Every small roller of an omni wheel needs a hard middle that turns on a fixed steel pin and carries a soft tread. Each robot has forty, so 80,000 a year are needed and each must be very cheap.

- The pin is 2 mm across and runs dry.
- The roller sits between two plastic walls 18.9 mm apart and may rub on either. The tread must not touch them.
- The tread is a barrel 18 mm long, 13.4 mm across at the middle and 10.6 mm at its ends. It should be at least 1.5 mm thick, its rounded edges aside.
- The tread may not creep along the core.
- Load is up to 4.7 N, on indoor floors.

At 80,000 a year the core has to come finished from a mould. PA6 runs dry on steel at this load: 4.7 N over 2 x 18.6 mm is only 0.13 MPa nominal.

It is a sleeve 18.6 mm long, which leaves 0.3 mm of end play between the walls. Its ends stand 0.3 mm out of the tread on each side and serve as thrust faces, so the rubber never rubs.

The outside is 7 mm at the ends, leaving about 1.8 mm of tread there. A collar in the middle, 8.6 mm across and 2 mm wide, keys the tread against creeping along.

The mould parts round that collar, and both halves taper away from it. Two pins form the bore from either end. It is 2.2 mm at the middle, 0.2 mm over the pin, and widens outward by its draft to countersunk mouths that help the pin in.

CAD program (build123d, mm):

```python
"""Roller core. Bearing sleeve with a collar that keys the tread. Its ends stand proud as thrust faces."""

import math
from build123d import *

DRAFT = 1
LEAD_IN = 0.4
CORE_D, CORE_L, CORE_BORE, CORE_COLLAR_D, CORE_COLLAR_W = 7, 18.6, 2.2, 8.6, 2


def core_profile():
    """Outside of half a roller core, from its middle to its end."""
    lean = math.tan(math.radians(DRAFT))
    return [(CORE_COLLAR_D / 2, 0), (CORE_COLLAR_D / 2, CORE_COLLAR_W / 2), (CORE_D / 2 + (CORE_L - CORE_COLLAR_W) / 2 * lean, CORE_COLLAR_W / 2), (CORE_D / 2, CORE_L / 2)]


def core_bore_profile():
    """Half of its bore, likewise: drafted, and countersunk at the end."""
    mouth = CORE_BORE / 2 + CORE_L / 2 * math.tan(math.radians(DRAFT / 2))
    return [(CORE_BORE / 2, 0), (mouth, CORE_L / 2 - LEAD_IN), (mouth + LEAD_IN, CORE_L / 2)]


with BuildPart() as core:
    with BuildSketch(Plane.XZ):
        Polygon(*core_profile(), *reversed(core_bore_profile()), align=None)
        mirror(about=Plane.XZ)
    revolve(axis=Axis.Z)

result = core.part
```
